- What it does: closes a small metal crystal holder from behind, carries a live contact in its middle and keeps that contact off the earthed holder.
- Datum: the ledge in the holder, z = 0. Above it the bore is 15 mm; below it, 14.2 mm.
- The crystal's rear face lies at z = -0.3 and must not be pressed by this part.
- A spring 12 mm across hangs beneath, fixed at z = 0.8 and reaching down to the crystal.
- A copper rivet with a 2.0 mm shank passes through the centre and is rolled over in place.
- A wire snap ring holds this part down at z = 2.0.
- Insulation over 50 megohm; forces of a few newtons.
- Vacuum, 130 °C bakeout.
- Yearly need: 1,200.

Insulation that survives bakeout and high vacuum points to alumina. At 1,200 a year it is pressed and fired, which rules out undercuts and close fits.

The part is a 14.7 × 2 mm disc with a 12.7 mm recess, 0.8 mm deep, underneath. The 1 mm skirt left round the recess stands between the live spring and the holder, and the 1.2 mm floor takes the rivet.

It has 0.15 mm of play a side in the bore, room for the spread of firing. Pushed right over, it still overlaps the ledge by 0.1 mm. Resting there, it stays 0.3 mm above the crystal, so only the spring touches the quartz.

The centre hole is 2.2 mm, 0.1 mm clear of the shank all round, so that the copper can swell during rolling without cracking the ceramic.

The model, in FreeCAD:

```python
"""Crystal retainer."""

import FreeCAD as App
import Part
from FreeCAD import Vector

KEEP_D, KEEP_H, SKIRT_BORE, SKIRT_H = 14.7, 2, 12.7, 0.8  # the crystal retainer's skirt shuts in the live spring
RIVET_D = 2


def rod(d, z0, z1):
    return Part.makeCylinder(d / 2, z1 - z0, Vector(0, 0, z0))


retainer = rod(KEEP_D, 0, KEEP_H)
retainer = retainer.cut(rod(SKIRT_BORE, 0, SKIRT_H))
retainer = retainer.cut(rod(RIVET_D + 0.2, 0, KEEP_H))

result = retainer
Part.show(result)
```
